Two hose connections on a diesel pump, feed and return, each need one of these to take a 3/8 inch quick connector to SAE J2044: a 9.49 mm tube with a 12.9 mm bead whose back lies 21.1 mm from the tip, and at least 7 mm of free tube behind the bead for the latch. It is fixed in a plain 9 mm bore, 11 mm deep from a milled face on the steel housing, and must stay tight at 6 bar with up to 3 l/min of diesel flowing. It sees road salt and engine heat, and 400,000 are needed a year.

A press fit needs no thread or sealing ring, so the root is turned to 9.07 mm, 0.07 mm over the bore, for a length of 9 mm. Its tapered end starts it straight. Fuel at 6 bar pushes on it with only 38 N.

A 15 mm collar, 3.7 mm thick, stops it on the housing's face and gives the press something to bear on. From there the tube runs 8.2 mm to the bead, which leaves the latch its room, and the tip ends 33 mm from the face.

The bore is 6 mm: 3 l/min flows at 1.8 m/s, and the thinnest wall between the bevelled ends, at the root, is still 1.5 mm.

Brass C360 resists salt without plating, which would alter the press fit, and it turns quickly. Every surface is round, so it comes off a bar lathe complete.

The part in CadQuery (millimetres):

```python
"""Spigot."""

import cadquery as cq

TURNED_PRESS = 0.07
FUEL_BORE = 6
SPIGOT_SEAT = (9, 11)
TUBE_D, BEAD_D, BEAD_W, BEAD_BACK, SPIGOT_L, COLLAR = 9.49, 12.9, 1.7, 21.1, 33, (15, 3.7)  # SAE J2044 3/8 quick connector, from the tip to the bead's back

BEAD_Z = SPIGOT_L - BEAD_BACK + BEAD_W
SPIGOT_OUTSIDE = [(TUBE_D / 2 - 0.8, SPIGOT_L), (TUBE_D / 2, SPIGOT_L - 1.5), (TUBE_D / 2, BEAD_Z + 0.4), (BEAD_D / 2, BEAD_Z), (BEAD_D / 2, BEAD_Z - BEAD_W),
                  (TUBE_D / 2, BEAD_Z - BEAD_W), (TUBE_D / 2, COLLAR[1]), (COLLAR[0] / 2, COLLAR[1]), (COLLAR[0] / 2, 0),
                  ((SPIGOT_SEAT[0] + TURNED_PRESS) / 2, 0), ((SPIGOT_SEAT[0] + TURNED_PRESS) / 2, -9), (SPIGOT_SEAT[0] / 2 - 0.3, -10)]
profile = [*SPIGOT_OUTSIDE, (FUEL_BORE / 2, SPIGOT_OUTSIDE[-1][1]), (FUEL_BORE / 2, SPIGOT_L)]

result = cq.Workplane("XZ").polyline(profile).close().revolve(360, (0, 0, 0), (0, 1, 0))
```
